Beside a robot's hand, an air hose in its 28 mm conduit arrives and must be held well clear, next to the vacuum ejector that it feeds. The support stands on the flat upright of a bracket, 108 mm wide and ending 71 mm above the bracket's foot, with two M6 threads 60 mm above the foot, 30 mm to either side of the centreline. It carries a hose clamp with a 30 x 71 mm foot, centred 176 mm up, with M6 screws at 150 and 202 mm, and the ejector, 90 x 32 mm, centred 37 mm up and 40 mm to one side, with two M4 screws 24 mm apart; the hose may tug with 150 N, the support must come off for access to a cover behind it, and 300 a year are needed.

One flat plate can carry both units, because their screws all point the same way. It is broad at the bottom, where it backs the ejector and lies on the bracket, and tapers to 72 mm at the top, just above the clamp's foot. Two screws release it with hose and ejector still attached.

The thickness is 9.53 mm so that the clamp's M6 screws find 1.6 diameters of thread in aluminium. Bending is then slight: 150 N at 105 mm above the bracket's edge gives 15.8 N m, and on a width of 133 mm that is 15 800 x 6 / (133 x 9.53²) = 8 MPa.

Aluminium keeps the hand light. Laser cutting needs no tool; the small holes are made in a jig, and tumbling takes the edge off before painting.

The model, in CadQuery:

```python
"""Hose mast."""

import cadquery as cq

CLEAR = {3: 3.4, 4: 4.5, 5: 5.5, 6: 6.6, 8: 9, 10: 11, 12: 13.5, 16: 17.5, 20: 22}  # ISO 273

THIN_CLAMP_SCREWS = 52

MAST_T, MAST = 9.53, [(-48, 19), (-36, 216), (36, 216), (100, 38), (100, 19)]  # across, above the foot; it comes off for the wrist cover
MAST_SCREWS = [(x, 60) for x in (-30, 30)]
BRACKET_CLAMP = (0, 176)
EJECTOR_AT = (40, 37)
EJECTOR_SCREWS = [(EJECTOR_AT[0] + x, EJECTOR_AT[1]) for x in (-12, 12)]


def clamp_screws(place, screws):
    x, y = place
    return [(x, y + side * screws / 2) for side in (-1, 1)]


MAST_HOLES = [
    (clamp_screws(BRACKET_CLAMP, THIN_CLAMP_SCREWS), 6),
    (EJECTOR_SCREWS, 4),
    (MAST_SCREWS, CLEAR[6]),
]

mast = cq.Workplane("XY").polyline(MAST).close().extrude(MAST_T).edges("|Z").fillet(6)
for points, d in MAST_HOLES:
    mast = mast.faces(">Z").workplane(origin=(0, 0, 0)).pushPoints(points).hole(d)

result = mast
```
